A folded sheet channel stiffens a suction plate, and the plate's hanger is screwed onto the channel's open top. The sheet is too thin for threads, so a part inside the channel must take the screws.

Datum: the middle of the channel, level with the top of its lips.
- The channel is 56.68 mm wide between its walls and 27.34 mm deep.
- The hanger's base, 90 mm long, lies flat on the lips and on this part.
- Four M8 screws enter 12.1 mm deep, 18 mm to each side across the channel and 26 mm each way along it.
- They lift 2.7 kN in all, which must pass into both walls.
- The hanger is removable; this part stays in place.

Make 360 a year.

The screws reach 12.1 mm down, so 12.7 mm plate gives them full thread, one and a half diameters, and hides their tips. Each carries only 0.7 kN.

The plate is 56 mm wide, so it all but fills the channel from wall to wall, and it is welded there, flush with the lips, so the hanger's base bears on one level. Its length, 90 mm, matches the base and gives each wall a long seam. About 14.6 mm stays free beneath it.

At the channel's full 56.68 mm the plate would have no play between the walls, and it would not go into a channel that is folded a few tenths narrow. The 56 mm width leaves 0.34 mm at each wall for the weld to bridge.

S355 is laser-cut to a rectangle with 3 mm corners. The M8 holes are tapped after welding, so that heat and spatter do not damage the threads.

CAD program (CadQuery, mm):

```python
"""Nut plate. Z = 0 is its underside, 12.7 mm below the top of the channel's lips."""

import cadquery as cq

T_RAIL = 2.66
T_HEAVY = 12.7
RAIL_W = 62
SADDLE_L = 90
SADDLE_SCREWS = (36, 52)
NUT_PLATE_PLAY = 0.68  # both walls together; lets the plate into a channel that is folded narrow
NUT_PLATE_W = RAIL_W - 2 * T_RAIL - NUT_PLATE_PLAY

result = (
    cq.Workplane("XY")
    .box(NUT_PLATE_W, SADDLE_L, T_HEAVY, centered=(True, True, False))
    .edges("|Z")
    .fillet(3)
    .faces(">Z")
    .workplane(origin=(0, 0, T_HEAVY))
    .rarray(*SADDLE_SCREWS, 2, 2)
    .hole(2 * 4)
)
```
